A lever locks a drone's folding arm open, and this part must stop it from being knocked loose. It sits on the arm tube, 50 mm outside, centred 126 mm from the hinge. Measured there from the tube's axis, the shut lever lies from 36.5 to 44.7 mm out; it is 14 mm wide, centred 24.5 mm to one side, and runs at 11 degrees to the tube. It closes toward the tube. The catch should engage by itself as the lever shuts and let go under a gloved thumb, every working day, in sun, water and chemical. We need 6,000 a year.

Closing by itself means a spring hook, so I mould catch and spring as one piece in unfilled PA6, which bends further than a glass-filled grade. A ring 10 mm wide with a 2 mm wall is bonded round the tube. From it a leaf 1.4 mm thick runs out beside the lever, about 0.3 mm clear of its nearest edge.

The hook's sloped back rides over the closing lever and snaps behind it with 0.7 mm to spare. The leaf has to bend about 3.2 mm over a free length of some 23 mm, a strain of 1.3%. Its end runs on to 58 mm from the tube's axis as a thumb tab. A separate rib stops 36.5 mm out and supports the lever from below, so a blow on the handle goes into the ring and not into the hook. The mould parts across the middle of the width.

CAD program (FreeCAD, mm):

```python
"""Rear latch catch."""

import math
import FreeCAD as App
import Part
from FreeCAD import Vector

DRAFT = 1
BORE_DRAFT = 0.6
SKEW = {"front": -7, "rear": 11}
HANDLE_W = 14
CATCH_AT = 126
CATCH_W = 10
CATCH_WALL = 2
CATCH_T = 1.4
CATCH_REST = 36.5
CATCH_HOOK = 45.4
CATCH_BARB = 3.5
CATCH_TAB = 58
TUBE_D = 50
WALL = 2.5


def tan(degrees):
    return math.tan(math.radians(degrees))


def drafted(points, height, draft):
    """Solid on a counter-clockwise polygon, narrowing by its draft; inner corners rise as cones."""
    inset = height * tan(draft)
    rise = Vector(0, 0, height)
    corners = [Vector(x, y, 0) for x, y in points]
    count = len(corners)
    ways = [(corners[(i + 1) % count] - corners[i]).normalize() for i in range(count)]
    inward = [Vector(-way.y, way.x, 0) for way in ways]

    faces = [Part.Face(Part.makePolygon(corners + corners[:1]))]
    arrive, leave, arcs = [], [], []
    for i, corner in enumerate(corners):
        a, b = inward[i - 1], inward[i]
        if ways[i - 1].cross(ways[i]).z < 0:
            start = corner + a * inset + rise
            stop = corner + b * inset + rise
            middle = corner + (a + b).normalize() * inset + rise
            arcs.append(Part.Arc(start, middle, stop).toShape())
            faces.append(Part.makeLine(corner, stop).revolve(corner, Z, math.degrees(a.getAngle(b))))
        else:
            start = stop = corner + (a + b) * (inset / (1 + a.dot(b))) + rise
            arcs.append(None)
        arrive.append(start)
        leave.append(stop)

    rim = []
    for i in range(count):
        j = (i + 1) % count
        if arcs[i]:
            rim.append(arcs[i])
        rim.append(Part.makeLine(leave[i], arrive[j]))
        faces.append(Part.Face(Part.makePolygon([corners[i], corners[j], arrive[j], leave[i], corners[i]])))
    faces.append(Part.Face(Part.Wire(rim)))
    return Part.makeSolid(Part.makeShell(faces))


def peg(diameter, length, draft):
    """A round boss or hole up from the origin, narrowing by its draft."""
    return Part.makeCone(diameter / 2, diameter / 2 - length * tan(draft), length)


ORIGIN = Vector(0, 0, 0)
Z = Vector(0, 0, 1)


def catch_side(end):
    """How far the face of a catch's leaf stands off the tube's axis."""
    return (CATCH_AT - CATCH_W / 2) * tan(abs(SKEW[end])) - HANDLE_W / 2 - 0.4


end = "rear"

side, foot = catch_side(end), TUBE_D / 4
back, tip = side - CATCH_T, side + CATCH_BARB

# The ring's seam is turned to where the leaf meets it
ring_d = TUBE_D + 2 * CATCH_WALL
ring = peg(ring_d, CATCH_W / 2, DRAFT)
ring.rotate(ORIGIN, Z, math.degrees(math.asin((back + side) / ring_d)))

leaf = drafted([(foot, back), (CATCH_HOOK + CATCH_T, back), (CATCH_HOOK + CATCH_T, side + 1.4),
                (CATCH_HOOK + 6.5, back), (CATCH_TAB, back), (CATCH_TAB, side),
                (CATCH_HOOK + 7, side), (CATCH_HOOK + 1, tip), (CATCH_HOOK, tip),
                (CATCH_HOOK, side), (foot, side)], CATCH_W / 2, BORE_DRAFT)
rest = drafted([(foot, tip + WALL / 2), (CATCH_REST, tip + WALL / 2),
                (CATCH_REST, tip + WALL * 1.5), (foot, tip + WALL * 1.5)], CATCH_W / 2, BORE_DRAFT)
bore = peg(TUBE_D + 0.1, CATCH_W / 2, -BORE_DRAFT)

half = ring.fuse(leaf).fuse(rest).cut(bore).removeSplitter()
result = half.fuse(half.mirror(ORIGIN, Z)).removeSplitter()
Part.show(result)
```
